The hollow column of a telescopic robot arm, 54 mm wide and 766 mm long with a back wall of 6 mm aluminium, has to be joined to two guide blocks of size 20. With the column's lower end as datum, the blocks are centred at 585 and 725 mm; each is 77 mm long and takes four M5 screws on 32 x 36 mm. When a moulding sticks on its core, the arm's drive can pull sideways with 780 N at a point 189 mm below the datum, and the column must stay plumb afterwards. We need 400 a year.

The blocks' screws can't be reached through the closed column, so a plate goes between. It is screwed to the blocks from the column's side, with the heads sunk 5.5 mm, and the column is then screwed on from the other side by three M5. These sit below and between the blocks, at 527, 640 and 672 mm.

Screws in clearance holes would let the column creep out of plumb, so two 6 mm dowels take the side load. They are 207 mm apart. The pull acts about 840 mm below their middle and gives 780 x 840 / 207 = 3.2 kN, plus half the pull itself: 3.5 kN on the lower one, or about 59 MPa on the plate's hole and 99 MPa on the column's thinner wall.

The joint to the blocks has no dowels, and the same pull puts 780 x 914 / 140 = 5.1 kN across the lower block and 4.3 kN across the upper one, while four M5 at 7 kN each and a friction of 0.15 hold only 4.2 kN. A flat plate could slip by the play in its 5.5 mm holes and leave the column out of plumb. So two lips, 5 mm wide, 4 mm high and 55 mm long, take the side load: one along the lower block on the side away from the core, and one along the upper block on the core's side. Without any help from friction, 5.1 kN presses on the lower lip with about 23 MPa and bends its root with 45 MPa, which 6061-T6 bears easily. Each block is pushed against its lip before its screws are tightened.

The plate is 10 mm 6061, 14 mm at the lips, as wide as the column and 251 mm long, milled from 15 mm stock in two set-ups. It ends flush with the column's top.

CAD program (CadQuery, mm):

```python
"""Product slide."""

import cadquery as cq

CLEAR = {3: 3.4, 4: 4.5, 5: 5.5, 6: 6.6, 8: 9, 10: 11, 12: 13.5, 16: 18}
COUNTERBORE = {4: 8.2, 5: 9.5, 6: 11, 8: 14}
PRESS = 0.03


class Guide:
    def __init__(self, screw, block_w, block_l, across, along):
        self.screw, self.block_w, self.block_l, self.across, self.along = screw, block_w, block_l, across, along


GUIDE_20 = Guide(5, 44, 77, 32, 36)  # HGH20
COLUMN_W = 54
COLUMN_L = 766
SLIDE_T, SLIDE_BOTTOM, COLUMN_BLOCKS, SLIDE_SCREWS = 10, 515, (585, 725), [(0, 527), (0, 640), (0, 672)]
SLIDE_DOWELS = [(0, 545), (0, 752)]  # keep the column plumb when it pulls a moulding off its core
SLIDE_LIP_H = 4  # the lips do the same between plate and guide blocks


def square(a, b=None, about=((0, 0),)):
    return [(x + i * a / 2, y + j * (b or a) / 2) for x, y in about for i in (-1, 1) for j in (-1, 1)]


def block(x0, x1, y0, y1, z0, z1):
    return cq.Workplane(origin=(x0, y0, z0)).box(x1 - x0, y1 - y0, z1 - z0, centered=False)


def block_screws(guide, heights):
    return square(guide.across, guide.along, [(0, z) for z in heights])


guide = GUIDE_20

slide = block(-COLUMN_W / 2, COLUMN_W / 2, 0, SLIDE_T, SLIDE_BOTTOM, COLUMN_L).edges("|Y").fillet(3)

inner, outer, reach = guide.block_w / 2, COLUMN_W / 2, guide.block_l / 2 - 11  # a lip is as long as the block's steel, without the wipers
for (x0, x1), z in zip(((inner, outer), (-outer, -inner)), COLUMN_BLOCKS):  # the core lies toward -x
    slide = slide.union(block(x0, x1, SLIDE_T, SLIDE_T + SLIDE_LIP_H, z - reach, z + reach))

slide = (
    slide.copyWorkplane(cq.Workplane("XZ"))
    .pushPoints(block_screws(guide, COLUMN_BLOCKS))
    .cboreHole(CLEAR[guide.screw], COUNTERBORE[guide.screw], guide.screw + 0.5, SLIDE_T)
)
slide = (
    slide.copyWorkplane(cq.Workplane("ZX", origin=(0, SLIDE_T, 0)))
    .pushPoints([(z, x) for x, z in SLIDE_SCREWS])
    .cboreHole(CLEAR[5], COUNTERBORE[5], 5.5, SLIDE_T)
)
slide = (
    slide.copyWorkplane(cq.Workplane("XZ"))
    .pushPoints(SLIDE_DOWELS)
    .hole(6 - PRESS, SLIDE_T)
)

result = slide
```
